- Yearly need: 20, one in each robotic hand.
- It is the front half of the ring finger's middle link and carries the last joint.
- Datum: that joint's pin; x to the fingertip, z to the palm side.
- Rear half: glued on at x = −12.4, where the link is 15.3 mm wide. A loose key, 8 by 2.6 by 4 mm, locates it.
- End link: its tongue is 6.8 mm wide with a 5.2 mm radius. Behind the pin's height, its shoulder stands at x = 5.5.
- Pin: 3 mm, 16 mm long, tight in this piece. Grooves swell it to 3.1 mm at its end on the little-finger side.
- Two 0.8 mm lines cross the joint at z = 3.8 and z = −4.6. The first pulls with up to 108 N.
- The joint bends 90° toward the palm, and at most 5° backward.

No separate stop is needed if the fork's own ends do the work. On the palm side the lugs are round at 5.2 mm, so the end link can fold by 90°. On the back they are square and end 0.3 mm short of its shoulder. The joint comes to rest there after a few degrees.

The gap is 7.4 mm, 0.3 mm a side more than the tongue, and its floor leaves 0.3 mm to the tongue's round end. About 3.5 mm is left for each lug, so half of 108 N bears with 54 / (3 × 3.5) = 5 N/mm².

The piece is a PLA print that stands on its glued face, lugs up. Both lugs are then drilled together to 3 mm, which puts them in line. The pin's grooved end bites into one of them and holds it there; a plain pin could work its way out. Two passages, 3.2 mm wide, lead the lines past the key's pocket, and a flat runs along the back.

The part in CadQuery (millimetres):

```python
"""Ring second front."""

import math
import cadquery as cq

FAR = 400  # past every piece
PLAY = 0.3  # a side, between prints that move
GLUE_GAP = 0.15  # a side, round the glued key
FORK_HOLE = 3
LINE_D = 0.8  # 200 lb braid

length = 23  # pin to pin
width = 18  # at the thickest place of the first link
LUG_R = 0.29  # of the fork lugs and small tongues
TONGUE_W = 0.38  # end joint
SECOND_GIRTH = (0.8, 0.85, 0.76)
SECOND_BACK = 0.37
SECOND_SEAM = 0.46
OVAL, OVAL_FULLNESS = 0.96, 2.3  # height to width of a link
SLOT_W, PASSAGE_IN = 3.2, 2.4  # tendon slot; inner side of the two passages
CLOSING_ARM = 0.21  # from pin to line: of the closing line at the small joints, as a share of the width
HEADROOM = {1: LINE_D / 2, -1: 0.7}  # from the closing and the opening line to the outer side of its passage
KEY_W, KEY_H, KEY_L = 8, 2.6, 4  # glued key between the halves of a link

r = round(LUG_R * width, 1)
gap = round(TONGUE_W * width, 1) + 2 * PLAY
floor = r + PLAY
lean = 0.8 * r
face = round(SECOND_SEAM * length, 1)


def oval(x, w, h, fullness):
    """A section across x: an ellipse at fullness 2, squarer above."""
    full = lambda v: math.copysign(abs(v) ** (2 / fullness), v)
    turns = [math.radians(225 + 18 * k) for k in range(20)]
    points = [cq.Vector(x, w * full(math.cos(t)), h * full(math.sin(t))) for t in turns]
    edge = cq.Edge.makeSpline(points, periodic=True, parameters=list(range(21)))
    return cq.Wire.assembleEdges([edge])


# Origin on the middle joint's pin
sections = [
    oval(x, share * width / 2, share * width / 2 * OVAL, OVAL_FULLNESS)
    for x, share in zip((-r - 1, SECOND_SEAM * length, length + r + 1), SECOND_GIRTH)
]
link = cq.Workplane(obj=cq.Solid.makeLoft(sections))

# Flat back
link = link.cut(
    cq.Workplane("XY", origin=(0, 0, -SECOND_BACK * width))
    .rect(2 * FAR, 2 * width)
    .extrude(-width)
)

# The two halves of a link are printed upright on their flat faces, and glued there on a key.
link = link.cut(
    cq.Workplane("YZ", origin=(face, 0, 0)).rect(2 * FAR, 2 * FAR).extrude(-FAR)
)

# Fork: lugs round on the palm side, and square on the back as a stop
pin = cq.Workplane("XZ", origin=(length, 0, 0))
beyond = (
    pin.moveTo(r, 0)
    .lineTo(r, -3 * r)
    .lineTo(3 * r, -3 * r)
    .lineTo(3 * r, 2 * r)
    .lineTo(-3 - 2 * r, 2 * r)
    .lineTo(-3, r)
    .lineTo(0, r)
    .threePointArc((r * math.sqrt(0.5), r * math.sqrt(0.5)), (r, 0))
    .close()
    .extrude(3 * r, both=True)
)
slot = (
    cq.Workplane("XZ", origin=(length, 0, 0))
    .polyline([(-floor, -3 * r), (2 * r, -3 * r), (2 * r, 2 * r), (-floor - lean, 2 * r), (-floor, 0)])
    .close()
    .extrude(gap / 2, both=True)
)
bore = (
    cq.Workplane("XZ", origin=(length, 0, 0))
    .circle(FORK_HOLE / 2)
    .extrude(3 * r, both=True)
)
link = link.cut(beyond).cut(slot).cut(bore)

# One passage for the closing line on the palm side, one for the opening line on the back
closing = round(CLOSING_ARM * width, 1) + HEADROOM[1]
opening = 0.6 - r - HEADROOM[-1]
for inner, outer in ((PASSAGE_IN, closing), (-PASSAGE_IN, opening)):
    link = link.cut(
        cq.Workplane("XZ")
        .polyline([(0.7 * r, inner), (length - r, inner), (length - r, outer), (0.7 * r, outer)])
        .close()
        .extrude(SLOT_W / 2, both=True)
    )

# Half of the key's pocket
result = link.cut(
    cq.Workplane("XY", origin=(face, 0, 0)).box(
        KEY_L + 2 * GLUE_GAP, KEY_W + 2 * GLUE_GAP, KEY_H + 2 * GLUE_GAP
    )
)
```
